A corner piece in a robot arm: it links the output of the elbow joint to the forearm.
- Datum: the crossing of two axes at 90°, A toward the joint and B along the forearm.
- Joint output: 86 mm spigot without a shoulder, 12 mm long, from 40 mm along A down to 28 mm, where its end seats. Ten radial M4 threads 5 mm from that end; a 3 mm pin 40 mm off centre, on the side away from B.
- Forearm: 60 mm spigot, 8.5 mm long, its 68 mm shoulder 58 mm along B. Ten radial M3 threads 5 mm from the shoulder; a 3 mm pin 27 mm off centre, on the side away from A.
- A 3 mm gauge must fit radially into this piece, 7 mm from the larger mouth and 105° round from B, anticlockwise as seen from the joint. It also sits in a notch in the joint's housing, and so holds the axis while it is zeroed.
- A 5 mm cable turns the corner inside, bent to no less than 16 mm radius.
- Load: 35 N m steady, 204 N m peak.
- 200 a year; smooth to wipe, nothing for hair to catch on.

The part is a hollow corner with two precise mouths. A356 sand-cast round one core gives the hollow; only the two sockets are faced, bored and drilled.

The half away from the joint is a ball of 100 mm outside, which blends through a slight barrel into the 96 mm mouth without an edge. The inside is a sphere of 88 mm, so the wall is 6 mm in the ball, and the cable has ample room to turn. Toward the joint the wall grows, to about 12 mm behind the larger socket.

Behind each socket the bore narrows, to 74 and 48 mm. That leaves a 6 mm ledge in each, with the hole for the spigot's pin. The joint's spigot seats on its ledge; the forearm's stops with its shoulder on the mouth, 0.5 mm short of the ledge.

The smaller mouth is the weakest section: 68 mm outside, 60 mm inside. Peak torque bends it with 204,000 / 12,160 = 17 MPa. If the countersinks take a third of the wall away, that becomes about 25 MPa, still low for this alloy.

The body curves outward a little behind the larger mouth, so the countersinks there are cut from 1 mm farther out.

The part in FreeCAD (millimetres):

```python
"""Elbow."""

import math
import FreeCAD as App
import Part
from FreeCAD import Vector

CLEAR = {3: 3.4, 4: 4.5, 5: 5.5, 6: 6.6, 8: 9}
SUNK_HEAD = {3: 6.8, 4: 9, 8: 18}  # countersinks for ISO 10642
LEAD_IN = 0.5
DOWEL_D, DOWEL_L, DOWEL_IN = 3, 10, 6  # the pins that clock the links, and how deep they are pressed in
ELBOW_D, ELBOW_RISE, ELBOW_REACH, ELBOW_WALL = 100, 40, 58, 6
LINK_ANGLES = [a for a in range(30, 360, 30) if a % 180]  # the ten screws of a socket
ZERO_ANGLE = 105
ZERO_D = 3


class Socket:
    """The mouth of a link: it takes a spigot, a dowel in its floor, and radial countersunk screws."""

    def __init__(self, od, bore, depth, m, setback, dowel):
        self.od = od
        self.bore = bore
        self.depth = depth
        self.m = m
        self.setback = setback  # of the screws, from the mouth
        self.dowel = dowel  # its x


LARGE_SOCKET = Socket(96, 86, 12, 4, 7, -40)
SMALL_SOCKET = Socket(68, 60, 9, 3, 5, 27)


def pos(x, y, z):
    return App.Placement(Vector(x, y, z), App.Rotation())


def rot(axis, angle):
    return App.Placement(Vector(0, 0, 0), App.Rotation(axis, angle))


def round_about(d, z, angles):
    """Radial places on a cylinder."""
    return [rot(Vector(0, 0, 1), a) * pos(d / 2, 0, z) * rot(Vector(0, 1, 0), 90) for a in angles]


def drill(part, places, d, depth, sink=0):
    """Holes of one kind. Each place is a mouth, with z pointing out of the material."""
    if sink:  # countersink
        height = (sink - d) / 2 + 0.4
        cone = Part.makeCone(d / 2 - 0.2, sink / 2 + 0.2, height, Vector(0, 0, 0.2 - height))
        part = part.cut([cone.transformed(p.toMatrix()) for p in places])
    return part.cut([disc(d, -depth, 0, p) for p in places])


def disc(d, low, high, at):
    return Part.makeCylinder(d / 2, high - low, Vector(0, 0, low)).transformed(at.toMatrix())


def lead_in(d, at):
    cone = Part.makeCone(d / 2, d / 2 + LEAD_IN, LEAD_IN, Vector(0, 0, -LEAD_IN))
    return cone.transformed(at.toMatrix())


def socket_holes(part, s, at, sunk=0, zeroed=True):
    """For the screws and the dowel; zeroed: the socket takes a joint's output, and has the hole for the gauge."""
    def radial(angles):
        return [at * p for p in round_about(s.od + 2 * sunk, -s.setback, angles)]

    wall = (s.od - s.bore) / 2 + sunk + 1
    part = drill(part, radial(LINK_ANGLES), CLEAR[s.m], wall, SUNK_HEAD[s.m] + 2 * sunk)
    part = drill(part, [at * pos(s.dowel, 0, -s.depth)], DOWEL_D + 0.05, DOWEL_L - DOWEL_IN + 1)
    if zeroed:
        part = drill(part, radial([ZERO_ANGLE]), ZERO_D, wall)
    return part


def cut_socket(part, s, at):
    return part.cut(disc(s.bore, -s.depth, 0, at)).cut(lead_in(s.bore, at))


def branch_at(reach):
    return pos(reach, 0, 0) * rot(Vector(0, 1, 0), 90)


ELBOW_NECK, ELBOW_PASSAGE = LARGE_SOCKET.bore - 12, SMALL_SOCKET.bore - 12


def elbow_body():
    r = ELBOW_D / 2
    bottom = Vector(0, 0, -r)
    side = Vector(-r, 0, 0)
    rim = Vector(-LARGE_SOCKET.od / 2, 0, ELBOW_RISE)
    top = Vector(0, 0, ELBOW_RISE)

    # the upper arc leaves the ball upright
    inset = r - LARGE_SOCKET.od / 2
    upper_r = (ELBOW_RISE ** 2 + inset ** 2) / (2 * inset)
    half = math.asin(ELBOW_RISE / upper_r) / 2
    upper_mid = Vector(-r + upper_r * (1 - math.cos(half)), 0, upper_r * math.sin(half))
    ball_mid = Vector(-r * math.sqrt(0.5), 0, -r * math.sqrt(0.5))

    profile = Part.Wire([
        Part.Arc(bottom, ball_mid, side).toShape(),
        Part.Arc(side, upper_mid, rim).toShape(),
        Part.LineSegment(rim, top).toShape(),
        Part.LineSegment(top, bottom).toShape(),
    ])
    body = Part.Face(profile).revolve(Vector(0, 0, 0), Vector(0, 0, 1), 360)
    body = body.fuse(disc(SMALL_SOCKET.od, 0, ELBOW_REACH, branch_at(0)))

    # the seam between the branch and the body lies between the branch's radius and its mouth
    seam = [e for e in body.Edges
            if all(SMALL_SOCKET.od / 2 < v.X < ELBOW_REACH - 1 for v in e.Vertexes)]
    return body.makeFillet(3, seam)


def elbow_room():
    inside = ELBOW_D - 2 * ELBOW_WALL
    back = rot(Vector(0, 0, 1), 180)
    room = Part.makeSphere(inside / 2).transformed(back.toMatrix())
    room = room.fuse(disc(ELBOW_NECK, 0, ELBOW_RISE, back))
    return room.fuse(disc(ELBOW_PASSAGE, -ELBOW_REACH + 10, 0, branch_at(ELBOW_REACH)))


large_at = pos(0, 0, ELBOW_RISE)
small_at = branch_at(ELBOW_REACH)

elbow = elbow_body().cut(elbow_room())
elbow = cut_socket(elbow, LARGE_SOCKET, large_at)
elbow = cut_socket(elbow, SMALL_SOCKET, small_at)
elbow = socket_holes(elbow, LARGE_SOCKET, large_at, 1)
elbow = socket_holes(elbow, SMALL_SOCKET, small_at, zeroed=False)

result = elbow
Part.show(result)
```
